Two identical shafts go into each chip test socket, 6,000 a year: one for the lid's hinge, one for its latch. Measure x from the middle of the shaft.

All bores are 1.6 mm. On the hinge, the base's knuckles run from |x| 11.1 to 17.8 and the lid's lugs from 5 to 10.85. On the latch, the lid's sides end at |x| 17.96. The shaft must turn freely and be held endways by E-clips to DIN 6799 for a 1.2 mm groove, 0.3 mm thick, one at each end. It has to come out again for service.

The worst load is a push on the wide-open lid: 425 N on the hinge shaft, shared by the two lugs and taken by the knuckles. Our narrowest grooving blade is 0.4 mm.

425 N on so thin a shaft decides the material: hard-drawn stainless spring wire. At 1.5 mm it turns with 0.1 mm of play. Each side shears at 213 / 1.77 = 120 MPa. Bending across the 0.25 mm gap between lug and knuckle is worse, at an estimated 450 MPa, still to be tested.

The wire is bought to diameter, so turning only faces, chamfers and grooves it. The grooves are 1.2 mm in diameter and 0.4 mm wide, as narrow as the blade allows, and the 0.3 mm clip has 0.1 mm of play in them. Their inner edges lie at |x| 18.05, just outside the wider of the two housings, so one shaft serves both places. A length of 39.4 mm leaves 1.25 mm of wire beyond each groove to hold the clip, and 0.25 mm chamfers help it through the bores.

CAD program (FreeCAD, mm):

```python
"""Shaft, drawn along Z from its middle: the brief's x is z here."""

import FreeCAD as App
import Part
from FreeCAD import Vector

SOCKET_W = 36
BORE = 1.6
SHAFT_D, SHAFT_L, SHAFT_CHAMFER = BORE - 0.1, 39.4, 0.25
GROOVE_D, GROOVE_X = 1.2, SOCKET_W / 2 + 0.05
GROOVE_W = 0.4  # the narrowest blade; the standard has 0.34


shaft = Part.makeCylinder(SHAFT_D / 2, SHAFT_L, Vector(0, 0, -SHAFT_L / 2))
rims = [e for e in shaft.Edges if isinstance(e.Curve, Part.Circle)]
shaft = shaft.makeChamfer(SHAFT_CHAMFER, rims)

for z in (GROOVE_X, -GROOVE_X - GROOVE_W):
    ring = Part.makeCylinder(SHAFT_D, GROOVE_W, Vector(0, 0, z)).cut(
        Part.makeCylinder(GROOVE_D / 2, GROOVE_W, Vector(0, 0, z))
    )
    shaft = shaft.cut(ring)

result = shaft
Part.show(result)
```
